When the robot's elbow overruns, a buffer hits the end of a block on the cast aluminium elbow housing. Design the piece that protects that end.

The buffer arrives square to the face. First a soft tip touches, 19 mm in diameter and 2 mm proud; then the end face of a steel ring follows, 20 inside and 21.5 outside. Both are centred on an M5 thread in the face. The drive can lean on it with 16 kN, and a crash is estimated at up to 80 kN.

The smaller of the two block ends is 32 mm long with R2 edges. Across, at least 29 mm of either end is free before the housing's wall stands up beside it; the thread lies midway along the end and 12 mm from its open side. An overhang of 1 mm is acceptable. Nothing may stand up under the ring or tear the tip. Solvent vapour is present. Two per robot, so 600 a year; a marked one must be quick to change.

The steel ring has only π/4 × (21.5² − 20²) = 49 mm² of contact. The drive's 16 kN makes 330 MPa there, just below the yield of S355. A crash at 80 kN makes 1,600 MPa and will print a ring into it. I accept that, since the plate is the cheap piece.

Its job is to spread the blow. At 33 x 24 x 5 mm it ends level with the block's near side, covers the ring fully and rests on about 650 mm² of flat aluminium, so 80 kN comes down to roughly 125 MPa if evenly spread.

One countersunk M5 in the middle holds it. The head is 11.2 mm across and lies flush, under the soft tip and inside the ring, so the ring never meets it. About 2 mm of plain 5.5 mm hole is left below the cone.

Laser cutting and a countersink make it from plain sheet; corners are R2. It is tumbled and blackened.

CAD program (CadQuery, mm):

```python
"""Stop plate."""

import cadquery as cq

CLEARANCE = {3: 3.4, 4: 4.5, 5: 5.5, 6: 6.6, 8: 9, 10: 11, 12: 13.5, 14: 15.5, 16: 17.5, 20: 24}

STOP_PLATE = (33, 24, 5)  # on each end of the block, where a J3 buffer meets it
PLATE_SCREW, PLATE_SCREW_HEAD = 5, 11.2  # ISO 10642

length, width, thick = STOP_PLATE

result = (
    cq.Workplane("XY")
    .box(length, width, thick, centered=(True, True, False))
    .edges("|Z")
    .fillet(2)
    .faces(">Z")
    .workplane(origin=(0, 0, thick))
    .cskHole(CLEARANCE[PLATE_SCREW], PLATE_SCREW_HEAD, 90)
)
```
